Design the moving blade of an open knife switch for a 3 V toy. It carries up to about 2.2 A and is pushed by a child's finger.

The pivot is the datum: a 2.5 mm eyelet tube against a plastic wall. Shut, the blade points left and rises 8.6 degrees. It passes a second eyelet, 15.2 mm left at the same height, where the eye of a sprung contact, 6.4 mm across, stands in its path with an equally wide coil spring on it. Further on, at 20.4 mm left and 1.6 mm up, the contact has a 1.4 mm wide dimple that must click into the blade and touch it.

The gap along the wall is 1.2 mm deep, and the tray ends 23.6 mm left, beyond which the finger takes hold. Stops carry the blade at 22 to 23 mm when shut, and out to 7.6 mm when open, 155 degrees round. Allow 10 N at the tip, the way it swings. 50,000 a year.

A strip 0.5 mm thick fits the gap, and at this number it is stamped. I make it 5.8 mm wide with round ends.

The contact's eye stands in the way, so the lower edge has a 7.2 mm notch round it, which leaves 0.4 mm of air. Only 1.57 mm of width remains above. That neck decides the material: with the blade open and 10 N at the tip, it carries 10 x 16.8 = 168 N mm on 0.199 mm³, with its edges rounded by 0.1 mm, about 840 MPa. Soft brass would fold, so I use hard spring steel. It is nickel plated for contact and then baked, since plating can make hard steel brittle.

A slot of 1.7 x 1.2 mm catches the dimple. It is longer than it is wide, to allow for error along the blade.

Beyond the tray the end bends 20 degrees away from the wall, to give the finger a hold. Its tip reaches 2.4 mm from the wall.

Stamping leaves square edges and a burr where the child's finger pushes, and on hard steel this thin they could cut it. So I have the stamped and bent blades tumbled before plating, until the burr is gone and the edges are rounded by about 0.1 mm. The program shows the edges square, as they leave the press.

The part in CadQuery (millimetres):

```python
"""Switch blade. Tumbled before plating: no burr, and all edges rounded by about 0.1."""

import math
import cadquery as cq

LEAD_IN = 0.5
TRAY_W = 32
TRAY_WALL = 1.1
BAY_D = 14.6
CELL_Y = (TRAY_W - BAY_D) / 2 - TRAY_WALL
BLADE_T, BLADE_W, BLADE_L, BLADE_BEND_AT, BLADE_BEND, BLADE_ANGLE = 0.5, 5.8, 31.2, 26.2, 20, 8.6
BEND_R = 4 * BLADE_T
BLADE_NOTCH = 7.2  # clears the contact's eye and the spring on it
CONTACT_ARM = 2.6
CONTACT_REACH = 6.5
DIMPLE_AT = (1.6, CONTACT_REACH - CONTACT_ARM / 2)
CATCH_L, CATCH_W = 1.7, 1.2  # the slot for the contact's dimple; the blade clicks in and out with about 5 N at its tip
EYELET_HOLE = 2.6


def polar(radius, degrees):
    return radius * math.cos(math.radians(degrees)), radius * math.sin(math.radians(degrees))


def outline(corners, thickness):
    """A plate through corners (x, y) or (x, y, radius)."""
    plate = cq.Workplane("XY").polyline([corner[:2] for corner in corners]).close().extrude(thickness)
    for x, y, *radius in corners:
        if any(radius):
            corner = cq.selectors.NearestToPointSelector((x, y, thickness / 2))
            plate = plate.edges(corner).fillet(radius[0])
    return plate


def leg_corners(width, length, start=0, middle=0):
    """The round end of a strip, along +x."""
    tip = min(width / 2 - 0.2, length - 0.6)
    return [(start + length, middle - width / 2, tip), (start + length, middle + width / 2, tip)]


def bent_end(thickness, width, length, angle):
    """A bend that starts on x = 0 and turns up from the plane z = 0, with the leg beyond it."""
    high = thickness + BEND_R
    bend = (
        cq.Workplane("YZ")
        .rect(width, thickness, centered=(True, False))
        .revolve(angle, (0, high, 0), (-1, high, 0))
    )
    leg = outline([(0, -width / 2), *leg_corners(width, length), (0, width / 2)], thickness)
    return bend.union(leg.rotate((0, 0, high), (0, -1, high), angle))


def blade_corners():
    """From the bend round the pivot and back to the bend. The lower edge, at +y, has the notch."""
    x, y = polar(2 * CELL_Y, BLADE_ANGLE)
    half, notch = BLADE_W / 2, BLADE_NOTCH / 2
    return [(BLADE_BEND_AT, half), (x + notch, half, LEAD_IN), (x + notch, y - notch, notch - 0.1), (x - notch, y - notch, notch - 0.1), (x - notch, half, LEAD_IN),
            (-half, half, half - 0.1), (-half, -half, half - 0.1), (BLADE_BEND_AT, -half)]


def catch_at():
    """Where the contact's dimple meets the shut blade, seen from its pivot."""
    turn = cq.Location((0, 0, 0), (0, 0, 1), BLADE_ANGLE)
    at = turn * cq.Location((2 * CELL_Y + DIMPLE_AT[1], -DIMPLE_AT[0], 0))
    return at.toTuple()[0][:2]


blade = (
    outline(blade_corners(), BLADE_T)
    .pushPoints([(0, 0)])
    .circle(EYELET_HOLE / 2)
    .cutBlind(BLADE_T)
    .pushPoints([catch_at()])
    .slot2D(CATCH_L, CATCH_W)
    .cutBlind(BLADE_T)
    .union(bent_end(BLADE_T, BLADE_W, BLADE_L - BLADE_BEND_AT, BLADE_BEND).translate((BLADE_BEND_AT, 0, 0)))
)

result = blade
```
